- Sits between the ball of a rod end and the lever arm of an anti-sway bar, and lets the rod end tilt 20° each way.
- Datum: the ball's face toward the arm. The ball is 19 mm wide, bored 16 mm with 0.5 mm chamfers; its flat face is 21.3 mm across.
- The arm's flat face is 8.5 mm from the datum, and unpainted under the spacer.
- An M12 bolt runs through ball, spacer and arm with 42 kN of preload. It must be centred in the ball. Another spacer fills the bore's far 9 mm.
- At 20° the eye's inner lip comes to 9.8 mm radius, 0.9 mm above the datum, and its rim to 3.1 mm above it.
- Load: 5.8 kN across the bolt at the ball's centre, held by friction.
- Salt and mud. 2,000 a year.

Two demands conflict: a broad foot on the arm, so that the joint does not rock open, and a slim neck beside the ball, so that the eye can tilt.

A 15.95 mm pilot, 9 mm long, centres the spacer and stays clear of the one opposite. A 20.5 mm nose bears on the ball's face. Behind it the profile draws in to a 17 mm waist, which clears the eye's lip at 20°. The 27 mm foot starts 4.2 mm from the ball, 1.1 mm beyond the tilted rim.

The waist round the 12.2 mm bore has 110 mm² of steel, so the preload alone gives 382 MPa. S355 would yield; tempered 42CrMo4 does not. The foot needs about 25 kN to stay shut under the side load, and has 42. To hold the 5.8 kN without slipping it needs a friction coefficient of 0.14. The zinc-plated foot on the arm's bare steel gives about 0.15 when dry, which leaves little to spare, so the foot and the arm's face must be free of paint and grease when the bolt is tightened.

It is turned from bar, with both bearing faces square to the bore, and zinc plated.

CAD program (FreeCAD, mm):

```python
"""Inner spacer. The ball's face is at z = 0 and the arm's at z = -8.5, so the brief's "above the datum" is toward -z."""

import FreeCAD as App
import Part
from FreeCAD import Vector
from math import cos, radians, sin

EDGE = 0.5  # broken edges of the turned pieces
INNER_SPACER = (27, 8.5)
NOSE_D, NOSE_LAND = 20.5, 0.3  # each nose goes on from the ball's round into a waist, so the eye can tilt over it
WAIST_D, WAIST_R, WAIST_AT = 17, 1.5, 2.7
SPACER_BORE, SPACER_SINK = 12.2, 13.8  # passes the M12 bolt; the countersink breaks the bore's edge at the arm
PILOT_D = 15.95
PILOT_L = 9


def polar(r, angle):
    return Vector(r * cos(radians(angle)), 0, r * sin(radians(angle)))


def waisted(size, pilot_l):
    """A pilot in the ball, a nose on its face at z = 0, a waist and a flange."""
    (d, high), centre = size, Vector(WAIST_D / 2 + WAIST_R, 0, -WAIST_AT)
    start, bottom, end = [centre + polar(WAIST_R, angle) for angle in (135, 180, 270)]
    outline = Part.makePolygon([
        end,
        Vector(d / 2, 0, end.z),
        Vector(d / 2, 0, EDGE - high),
        Vector(d / 2 - EDGE, 0, -high),
        Vector(0, 0, -high),
        Vector(0, 0, pilot_l),
        Vector(PILOT_D / 2 - EDGE, 0, pilot_l),
        Vector(PILOT_D / 2, 0, pilot_l - EDGE),
        Vector(PILOT_D / 2, 0, 0),
        Vector(NOSE_D / 2, 0, 0),
        Vector(NOSE_D / 2, 0, -NOSE_LAND),
        start,
    ])
    waist = Part.Arc(start, bottom, end).toShape()
    profile = Part.Face(Part.Wire(outline.Edges + [waist]))
    return profile.revolve(Vector(0, 0, 0), Vector(0, 0, 1), 360)


size = INNER_SPACER

arm_face = Vector(0, 0, -size[1])
bore = Part.makeCylinder(SPACER_BORE / 2, size[1] + PILOT_L, arm_face)
sink = Part.makeCone(SPACER_SINK / 2, 0, SPACER_SINK / 2, arm_face)  # 90 degrees

result = waisted(size, PILOT_L).cut(bore).cut(sink)
Part.show(result)
```
